We want the soldering iron to tilt about its own raised tip, from -15 to +10 degrees, in steps of 5. This piece hangs under the wire feeder and carries the iron.

Datum: the raised tip. The feeder's flat underside is 212 mm above it, from 31 mm behind to 46 mm ahead; its wall is 8 mm thick.

The iron's carrier has two 4.5 mm holes at 182 mm radius, 5 degrees apart. With the iron upright they stand at 5 and 10 degrees forward. It seats on a plane 8 mm to one side of the tip. A flux carrier with the same pair of holes seats 8 mm to the other side, at -10 and -5 degrees. A nozzle arm hangs there too, by an M3 screw right through at 26 degrees, on the same radius.

The iron presses with up to 29 N. Hot, with flux. 200 a year.

Holes on an arc round the tip keep the raised tip in place while the iron tilts. The carriers' planes make the arc 16 mm thick. It is 12 mm wide and runs from -13 to 29 degrees.

Seven M4 threads from -10 to 20 degrees give every tilt asked for: the iron's pair of screws moves one hole for each 5 degrees. A 3.4 mm hole at 26 degrees takes the nozzle arm.

A pad 32 mm wide joins the arc to the feeder. Its two M4 screws go in from below through 8 mm counterbores, which pass between the threads and leave almost 2 mm of metal.

At -15 degrees the iron's line crosses the arc's circle 47 mm from the middle, 31 mm beyond the pad. That gives 29 N x 31 mm = 0.9 N m, about 2.4 MPa across a threaded hole.

It is milled from aluminium plate on both sides, then counterbored.

The part in FreeCAD (millimetres):

```python
"""Angle arc."""

import math
import FreeCAD as App
import Part
from FreeCAD import Vector

DOWN = Vector(0, 0, -1)
FAR = Vector(0, 1, 0)
BOTH = (-1, 1)
CLEARANCE = {3: 3.4, 4: 4.5, 5: 5.5, 6: 6.6, 8: 9}
COUNTERBORE = {3: 6.5, 4: 8, 5: 9.5, 8: 15}


def polar(radius, degrees, centre=(0, 0)):
    """A point at an angle from the second axis toward the first."""
    return centre[0] + radius * math.sin(math.radians(degrees)), centre[1] + radius * math.cos(math.radians(degrees))


FEEDER_H = 60
TIP = (-6, -272)  # the iron's tip: the centre of the angle arc
ARC_R, ARC_W, ARC_Y, ARC_ENDS, ARC_HOLES, ROD_ANGLE = 182, 12, 8, (-13, 29), range(-10, 21, 5), 26
ARC_SCREWS = [Vector(TIP[0] + s * 8, 0, -FEEDER_H - 13) for s in BOTH]
ARC_POST = polar(ARC_R, ROD_ANGLE, TIP)


def about(middle, size):
    return middle - size / 2, middle + size / 2


def holes(points, way, d, depth, start=0):
    """Holes against the given way, from `start` to `depth` below each point."""
    return [Part.makeCylinder(d / 2, depth - start, p - way * start, -way) for p in points]


def cleared(points, way, m, grip, sunk=0):
    """Clearance holes through `grip` under the heads, with counterbores if the heads are sunk."""
    tools = holes(points, way, CLEARANCE[m], grip)
    if sunk:
        tools += holes(points, way, COUNTERBORE[m], 0, -sunk)
    return tools


first, last = ARC_ENDS
outer, inner = (
    [Vector(x, -ARC_Y, z) for x, z in (polar(r, a, TIP) for a in (first, 10, last))]
    for r in about(ARC_R, ARC_W)[::-1]
)
side = Part.Wire([
    Part.Arc(*outer).toShape(),
    Part.LineSegment(outer[2], inner[2]).toShape(),
    Part.Arc(*inner[::-1]).toShape(),
    Part.LineSegment(inner[0], outer[0]).toShape(),
])
arc = Part.Face(side).extrude(Vector(0, 2 * ARC_Y, 0))
block = Part.makeBox(32, 2 * ARC_Y, 28, Vector(TIP[0] - 16, -ARC_Y, -FEEDER_H - 28))
arc = arc.fuse(block).removeSplitter()

corners = [
    e for e in arc.Edges
    if abs(abs(e.CenterOfMass.x - TIP[0]) - 16) < 0.01
    and abs(e.CenterOfMass.y) < 0.01
    and e.CenterOfMass.z < -FEEDER_H - 1
]
arc = arc.makeFillet(4, corners)

tools = cleared(ARC_SCREWS, DOWN, 4, 13, sunk=25)
tools += holes([Vector(x, ARC_Y, z) for x, z in (polar(ARC_R, a, TIP) for a in ARC_HOLES)], FAR, 4, 2 * ARC_Y)
tools += holes([Vector(ARC_POST[0], ARC_Y, ARC_POST[1])], FAR, CLEARANCE[3], 2 * ARC_Y)
for tool in tools:
    arc = arc.cut(tool)

result = arc
Part.show(result)
```
